Closing the rear of a servo motor to IP67, this cap covers the position sensor and carries its cable receptacle, which points upward. Measured from the flat face that it stands on, the motor's cover has a round spigot 58.6 mm across and 7 mm high with an O-ring, and four M3 threads at 45° on a 72.5 mm circle; the sensor's folded leads need room up to 33 mm. The receptacle has a 24 mm square flange with holes 18.26 mm apart for 2.9 mm tapping screws that enter 7 mm, and solder cups 9 mm deep; its gasket's seat must lie 47 mm above the motor's axis. It is near 100 °C inside, and 10,000 are needed a year.

A cup with a square neck on its side is a moulding job. PA6-GF30 is stiff when warm and holds tapping screws. The main walls are 2.5 mm.

The 59 mm bore slides over the spigot and squeezes the O-ring, with a lead-in at its mouth. The foot is 80.4 mm across and 10.5 mm high, to give the screws a seat, and is cored out between them to avoid thick sections. The cup tapers to 60.6 mm and ends at 37.5 mm, which leaves 35 mm inside for the leads.

The neck is 24 mm square, like the receptacle's flange. One slide forms its front, top and inside, and its rear face is flush with the cup's end. Four corner bosses have 2.4 mm pilot holes, 9 mm deep, so the screws do not bottom. A ring-shaped dimple, 0.3 mm deep, surrounds the gate's mark in the middle of the end face.

CAD program (build123d, mm):

```python
"""Encoder cap. It stands on z = 0, with z along the motor's axis and y upward."""

import math
from build123d import *

MOULD_DRAFT = 1
LEAD_IN = 0.5
CLEAR_M3 = 3.4
CAP_BORE = 59
FOOT_R, FOOT_HEIGHT, FOOT_EDGE_R = 40.2, 10.5, 0.6
CUP_ROOT_R, CUP_END_R, CAP_HEIGHT, CUP_EDGE_R = 32.3, 30.3, 37.5, 2
CAP_WALL = 2.5
CAP_CIRCLE = 72.5
DIMPLE_D, DIMPLE_DEPTH, GATE_D = 3.4, 0.3, 1.7
NECK, NECK_TOP, NECK_R = 24, 47, 2
NECK_Z = CAP_HEIGHT - NECK / 2
NECK_WALL, NECK_PILOT, NECK_PILOT_DEPTH, NECK_BOSS_R = 2.1, 2.4, 9, 2.8
SIGNAL = dict(flange=24, thick=1.8, corner=2.5, holes=18.26, thread=15.9, pitch=1.06, height=8.5, nose=1.2, bore=12.5, tail=13, tail_length=6,
              insert=11, face=0, pin=1, tip=6.5, cup=9, wire=0.9)
ON_Z = (Align.CENTER, Align.CENTER, Align.MIN)


def tan(degrees):
    return math.tan(math.radians(degrees))


def turned(point, degrees):
    c, s = math.cos(math.radians(degrees)), math.sin(math.radians(degrees))
    return (point[0] * c - point[1] * s, point[0] * s + point[1] * c)


def around(point, count, start=0):
    return [turned(point, start + k * 360 / count) for k in range(count)]


def grid(along, across):
    return [(i * along / 2, j * across / 2) for i, j in ((-1, -1), (-1, 1), (1, 1), (1, -1))]


CAP_SCREWS = around((CAP_CIRCLE / 2, 0), 4, 45)


def section(*points):
    """A half section (r, z) to revolve; a third number rounds that corner."""
    with BuildSketch(Plane.XZ) as half:
        Polygon(*[p[:2] for p in points], align=None)
        for r, z, radius in [p for p in points if len(p) == 3]:
            fillet(half.vertices().sort_by_distance((r, z, 0))[0], radius)
    return half.sketch


def bossed_room(plane, side, holes, boss_r, root_r):
    """The room inside a square tower that has a screw boss in each corner."""
    reach = holes / 2 - boss_r
    with BuildSketch(plane) as room:
        Rectangle(side, side)
        with GridLocations(2 * reach + side, 2 * reach + side, 2, 2):
            RectangleRounded(side, side, boss_r, mode=Mode.SUBTRACT)
        fillet([v for v in room.vertices() if max(abs(v.X), abs(v.Y)) > side / 2 - 0.01], root_r)
    return room.sketch


def from_above(height):
    """A level plane over the axis, whose sketch has the piece's x and z and extrudes downward."""
    return Plane.XZ.offset(-height)


CUP_LEAN = (CUP_ROOT_R - CUP_END_R) / (CAP_HEIGHT - FOOT_HEIGHT)
CAP_SKIRT = FOOT_HEIGHT - CAP_WALL
NECK_FOOT = CUP_END_R - 2 * CAP_WALL
NECK_HOLES = [(x, NECK_Z + z) for x, z in grid(SIGNAL["holes"], SIGNAL["holes"])]


def cap_outside():
    lean = tan(MOULD_DRAFT)
    return section((0, 0), (FOOT_R, 0), (FOOT_R - FOOT_HEIGHT * lean, FOOT_HEIGHT, FOOT_EDGE_R), (CUP_ROOT_R, FOOT_HEIGHT, FOOT_EDGE_R),
                   (CUP_END_R, CAP_HEIGHT, CUP_EDGE_R), (0, CAP_HEIGHT))


def cap_inside():
    bore, lean = CAP_BORE / 2, tan(MOULD_DRAFT / 2)
    return section((0, 0), (bore + LEAD_IN, 0), (bore, 2 * LEAD_IN), (bore - FOOT_HEIGHT * lean, FOOT_HEIGHT + 2 * LEAD_IN),
                   (CUP_END_R - CAP_WALL + CAP_WALL * CUP_LEAN, CAP_HEIGHT - CAP_WALL, 1), (0, CAP_HEIGHT - CAP_WALL))


def neck_room():
    """What the mould's slide forms inside the neck"""
    with BuildPart() as room:
        top = Plane(origin=(0, NECK_TOP, NECK_Z), x_dir=(1, 0, 0), z_dir=(0, -1, 0))
        extrude(bossed_room(top, NECK - 2 * NECK_WALL, SIGNAL["holes"], NECK_BOSS_R, 0.6), amount=NECK_TOP - NECK_FOOT, taper=MOULD_DRAFT)
        with BuildSketch(from_above(NECK_TOP)):
            with Locations(*NECK_HOLES):
                Circle(NECK_PILOT / 2)
        extrude(amount=NECK_PILOT_DEPTH, taper=MOULD_DRAFT / 2)
    return room.part


with BuildPart() as cap:
    revolve(cap_outside(), Axis.Z)
    half, narrow, front = NECK / 2, NECK * tan(MOULD_DRAFT / 2), CAP_HEIGHT - NECK
    for y, back in ((NECK_FOOT, (NECK_TOP - NECK_FOOT) * tan(MOULD_DRAFT)), (NECK_TOP, 0)):
        with BuildSketch(from_above(y)) as plan:  # the neck's rear face is flush with the cup's end
            Polygon((-half - narrow, front - back), (half + narrow, front - back), (half, CAP_HEIGHT), (-half, CAP_HEIGHT), align=None)
            fillet(plan.vertices(), NECK_R)
    loft(ruled=True)
    revolve(cap_inside(), Axis.Z, mode=Mode.SUBTRACT)
    add(neck_room(), mode=Mode.SUBTRACT)
    with BuildSketch() as hollow:  # the foot is cored out between its screws
        Circle(FOOT_R - CAP_WALL)
        Circle(CAP_BORE / 2 + CAP_WALL, mode=Mode.SUBTRACT)
        with PolarLocations(CAP_CIRCLE / 2, 4, 45):
            Rectangle(4 * CAP_WALL, CLEAR_M3 + 2 * CAP_WALL - 1, mode=Mode.SUBTRACT)
        fillet(hollow.vertices(), 1)
    extrude(amount=CAP_SKIRT, taper=MOULD_DRAFT, mode=Mode.SUBTRACT)
    with Locations(*CAP_SCREWS):
        Cone(CLEAR_M3 / 2 + FOOT_HEIGHT * tan(MOULD_DRAFT / 2), CLEAR_M3 / 2, FOOT_HEIGHT, align=ON_Z, mode=Mode.SUBTRACT)
    floor = CAP_HEIGHT - DIMPLE_DEPTH  # the dimple round the gate's mark
    revolve(section((GATE_D / 2, CAP_HEIGHT), (GATE_D / 2 + 0.1, floor), (DIMPLE_D / 2 - 0.1, floor), (DIMPLE_D / 2, CAP_HEIGHT)), Axis.Z, mode=Mode.SUBTRACT)

result = cap.part
```
